A shaking platform must be held down on its bearings. On each side a compression spring sits under the fixed chassis plate, and this part hangs from the platform and carries the spring's lower end.

Heights are from the spring's lower end.

- Spring: 21 mm outside, 3 mm wire, 266 N as fitted, 9.5 mm shorter than when free.
- The platform's underside is at +49.5. An M5 screw comes down through it and sticks out 11 mm. Tightening it must draw the spring up, with nothing but a 4 mm bar to keep this part from turning.
- The chassis plate, from +25.5 to +35.5, has a 15 mm hole. The part circles in it with a radius of 1.5 mm and must stay 1 mm clear.
- The housing's floor is at -8.5.
- 6,000 a year, dry and indoors.

All of it is round, so it is turned from free-cutting steel bar and zinc plated. The hole sets the shank: 15 - 2 x (1.5 + 1) = 10 mm. With an M5 thread inside, about 59 mm² remain, and 266 N is only 4.5 MPa.

The thread is 12.5 mm deep for 11 mm of screw. With the spring still free, the post's top hangs 9.5 mm low and the screw already catches 1.5 mm of thread, so no press is needed to fit the spring.

The flange is as wide as the spring, 21 mm, and 6 mm thick, which leaves 2.5 mm to the floor. A spigot 14.6 mm across and 2 mm high centres the coil inside its 15 mm bore. The thickness of the flange also makes room for a 4 mm cross hole, where the bar holds the post against the screw.

The model, in build123d:

```python
"""Tie post. Hangs from the carrier through the chassis; the spring stands on its flange, at z = 0."""

import math
from build123d import *

CHASSIS_Z = 46
CHASSIS_T = 10
CHASSIS_TOP = CHASSIS_Z + CHASSIS_T
CRANK_H = 14
TOMMY_D = 4
CRANK_Z = CHASSIS_TOP
CARRIER_Z = CRANK_Z + CRANK_H
TIE_D = 10
COIL_WIRE = 3
COIL_D = 21
COIL_GAP = 27
COIL_SEAT, SPIGOT, TIE_FLANGE_T = (COIL_D + 0.4, 1.5), (COIL_D - 2 * COIL_WIRE - 0.4, 2), 6  # diameter and height of what centres each end
COIL_Z = CHASSIS_Z + COIL_SEAT[1] - COIL_GAP
TIE_L = CARRIER_Z - COIL_Z
PITCH = {3: 0.5, 4: 0.7, 5: 0.8, 6: 1}
TIE_THREAD = 12.5


def tan(degrees):
    return math.tan(math.radians(degrees))


def tapped(d, depth):
    """A blind thread from z = 0 down, with the drilled hole 1.6 pitches deeper and the drill's point."""
    core, end = (d - PITCH[d]) / 2, depth + 1.6 * PITCH[d]
    with BuildPart() as hole:
        with BuildSketch(Plane.XZ):
            Polygon((0, 0), (0, -end - core * tan(31)), (core, -end), (core, -depth), (d / 2, -depth), (d / 2, 0), align=None)
        revolve()
    return hole.part


def turned(*corners):
    with BuildPart() as part:
        with BuildSketch(Plane.XZ):
            Polygon(*corners, align=None)
        revolve()
    return part.part


with BuildPart() as tie:
    add(turned((0, -TIE_FLANGE_T), (COIL_D / 2, -TIE_FLANGE_T), (COIL_D / 2, 0), (SPIGOT[0] / 2, 0), (SPIGOT[0] / 2, SPIGOT[1]), (TIE_D / 2, SPIGOT[1]), (TIE_D / 2, TIE_L), (0, TIE_L)))
    with Locations((0, 0, TIE_L)):
        add(tapped(5, TIE_THREAD), mode=Mode.SUBTRACT)
    with Locations(Location((0, 0, -TIE_FLANGE_T / 2), (90, 0, 0))):
        Hole(TOMMY_D / 2)

result = tie.part
```
